On a router's vertical drive screw, a collar is needed on each side of the fixed bearing pair: a lock nut squeezes collar, inner rings and collar against a shoulder. The screw's journal is 8 mm. A rubber seal lip for a 12 mm shaft runs on the outside of each collar at up to 750 rpm, in coolant mist. The housing reaches 5 mm past the bearings on both sides, and neither nut nor shoulder may rub on it. The stack carries the screw's thrust of up to 1,980 N. With two in each machine, 600 are needed a year.

The lip wants a smooth, hard-wearing track and the stack wants stiff, parallel ends, so I turn the collar from C45 steel and blacken it. An aluminium one would wear under the lip.

The outside is 12 mm to suit the seal. The bore is 8.1 mm, which slides over the 8 mm journal and leaves the squareness to the end faces. Length is 5.5 mm: the housing's 5 mm plus 0.5 mm of clearance for the nut or the shoulder. The end left by parting off is faced again, because ends out of parallel would tilt the bearings' inner rings.

All edges have a 0.3 mm chamfer, so the lip isn't cut as it goes on. That leaves an end face from 8.7 to 11.4 mm, about 43 mm², and 1,980 N on it is 46 MPa.

CAD program (CadQuery, mm):

```python
"""Z bearing sleeve."""

import cadquery as cq

SLEEVE = 20
SLEEVE_LENGTH = 12
SLEEVE_BORE = 15.1
SLEEVE_CHAMFER = 0.3
Z_SCREW = 12
Z_SLEEVE = (8.1, Z_SCREW, 5.5)


def make_bearing_sleeve(bore=SLEEVE_BORE, d=SLEEVE, length=SLEEVE_LENGTH):
    return (
        cq.Workplane("XY")
        .circle(d / 2)
        .circle(bore / 2)
        .extrude(length)
        .edges("%CIRCLE")
        .chamfer(SLEEVE_CHAMFER)
    )


result = make_bearing_sleeve(*Z_SLEEVE)
```
